Six of these turn in each guitar's tuners, 30,000 a year. Each carries a string's winding roller on one side of a steel plate and a worm wheel on the other.

- Datum: the plate's inner face. The plate is 2 mm thick, with a 6 mm bore as bearing.
- Inward: a plastic roller, 10 mm across, is moulded on and ends 29 mm from the datum. The string, up to 1.1 mm thick, passes through it 16.5 mm from the datum.
- Outward: a brass wheel, 6.35 mm long, with a 5 mm bore and two flats 4.2 apart. An M2.5 x 6 screw holds it on.
- The string pulls 85 N at 5.5 mm radius, so 470 N mm passes from roller to wheel.
- The wheel must turn without rubbing on the plate. Greased, indoors.

Everything here is round about one axis, so it is turned from 7 mm bar in free-cutting steel, with two flats milled afterwards.

The 7 mm body runs 27 mm inward as the roller's core. Its shoulder can't pass the plate's 6 mm bore. The journal is 5.9 across and 2.15 long, 0.15 longer than the plate is thick. The wheel seats on the journal's end, so tightening the screw traps the plate without gripping it.

The key is 4.9 across with flats 4.1 apart, 0.1 under the wheel's bore. It stops 0.3 short of the wheel's outer face, which lets the screw clamp the wheel and not the key. Around the M2.5 thread the torque gives about 40 MPa of shear, little for steel. The tapped hole is 7 deep.

A 2 mm cross hole passes the string. The knurl that keys the roller isn't drawn.

The part in FreeCAD (millimetres):

```python
"""Spindle."""

import FreeCAD as App
import Part
from FreeCAD import Vector

SLOT_IN = 16.5
STRING_HOLE_D = 2
PLATE_T = 2
WHEEL_W = 4
WORM_Z = 4.5
PLAY, END_PLAY = 0.1, 0.15
HUB_H = WORM_Z - END_PLAY - WHEEL_W / 2  # centres the teeth on the worm
SPINDLE_D, SPINDLE_L, JOURNAL_BORE, KEY_BORE, KEY_AF = 7, 27, 6, 5, 4.2
JOURNAL_D, KEY_D, SPINDLE_AF = JOURNAL_BORE - PLAY, KEY_BORE - PLAY, KEY_AF - PLAY
SEAT_Z = PLATE_T + END_PLAY  # the wheel seats on the journal's shoulder, clear of the plate
KEY_TOP = SEAT_Z + HUB_H + WHEEL_W - 0.3  # short of the wheel's face, so that the screw clamps it
TAP_D = 2.5
TAP_L = 7


def double_d(diameter, flats, height):
    slab = Part.makeBox(2 * diameter, flats, height, Vector(-diameter, -flats / 2, 0))
    return Part.makeCylinder(diameter / 2, height).common(slab)


string_hole = Part.makeCylinder(
    STRING_HOLE_D / 2, 2 * SPINDLE_D, Vector(0, -SPINDLE_D, -SLOT_IN), Vector(0, 1, 0)
)

# drawn without the knurl that keys the roller
body = Part.makeCylinder(SPINDLE_D / 2, SPINDLE_L, Vector(0, 0, -SPINDLE_L))
journal = Part.makeCylinder(JOURNAL_D / 2, SEAT_Z)
key = double_d(KEY_D, SPINDLE_AF, KEY_TOP)
tap_hole = Part.makeCylinder(TAP_D / 2, TAP_L, Vector(0, 0, KEY_TOP - TAP_L))

spindle = body.fuse(journal).fuse(key).removeSplitter()
spindle = spindle.cut(tap_hole).cut(string_hole)

result = spindle
Part.show(result)
```
